Pin for an underwater plug that carries one motor phase.
- Current: 8.9 A continuous, 10 A peak.
- Socket side: takes a pin 1.2 across, tip 8.5 ahead of the holder's internal step.
- Plastic holder: hole 2.0 across for 4.5 mm behind the step, 1.3 across ahead of it; the pin goes in from behind.
- Behind the hole: an open space at least 8 mm long, later filled with thin resin, which must not creep forward to the pins.
- Wire: one 0.5 mm² stranded core, soldered before insertion.
- Has to stay put while the resin cures, and to mate repeatedly in damp air.
- Three a plug, 30,000 a year.

Free-cutting brass C360 conducts well and suits 30,000 small turned pieces. Gold over nickel keeps the mating surface clean in damp air. In the 1.2 mm pin 8.9 A make 7.9 A/mm², acceptable over 8.5 mm of length.

The body is 1.9 mm across, so it slides into the 2.0 hole until its front meets the step. One barb, 2.05 mm across with a 0.5 mm land, sits 2 to 2.5 mm behind that front, inside the hole. It is 0.05 mm larger than the hole, holds the contact during potting and closes the way to the resin. A ramp leads it in; its steep rear resists pulling out.

At the back a cup 1.1 mm across and 3 deep takes the stranded core and leaves 0.4 mm of wall. The body is 8 mm long, so the solder joint stays clear of the plastic.

The part in CadQuery (millimetres):

```python
"""Contact."""

from math import radians, tan
import cadquery as cq

CHAMFER = 0.3
PIN_D = 1.2
PIN_LENGTH = 8.5
CONTACT_D = 1.9
CONTACT_LENGTH = 8
SOLDER_CUP_D = 1.1
SOLDER_CUP_DEPTH = 3
BARB_D, BARB_BACK, BARB_FLANK, BARB_LAND, BARB_RAMP = 2.05, 2.5, 0.1, 0.5, 0.4  # one barb grips the plastic holder's 2.0 hole, and keeps the resin off the pins


def turned(*outline):
    """A body of revolution about z from its (radius, z) corners."""
    return cq.Workplane("XZ").polyline(outline).close().revolve(360, (0, 0), (0, 1))


def contact_barb():
    """The barb's (radius, z) corners, from its back to the foot of its ramp."""
    r, crest = CONTACT_D / 2, BARB_D / 2
    return [(r, -BARB_BACK - BARB_FLANK), (crest, -BARB_BACK), (crest, BARB_LAND - BARB_BACK), (r, BARB_LAND + BARB_RAMP - BARB_BACK)]


r, pin, cup = CONTACT_D / 2, PIN_D / 2, SOLDER_CUP_D / 2
contact = turned((cup, -CONTACT_LENGTH), (r, -CONTACT_LENGTH), *contact_barb(), (r, -CHAMFER), (r - 0.1, 0), (pin, 0), (pin, PIN_LENGTH - 0.4), (pin - 0.3, PIN_LENGTH), (0, PIN_LENGTH),
                 (0, SOLDER_CUP_DEPTH - CONTACT_LENGTH + cup * tan(radians(31))), (cup, SOLDER_CUP_DEPTH - CONTACT_LENGTH))

result = contact
```
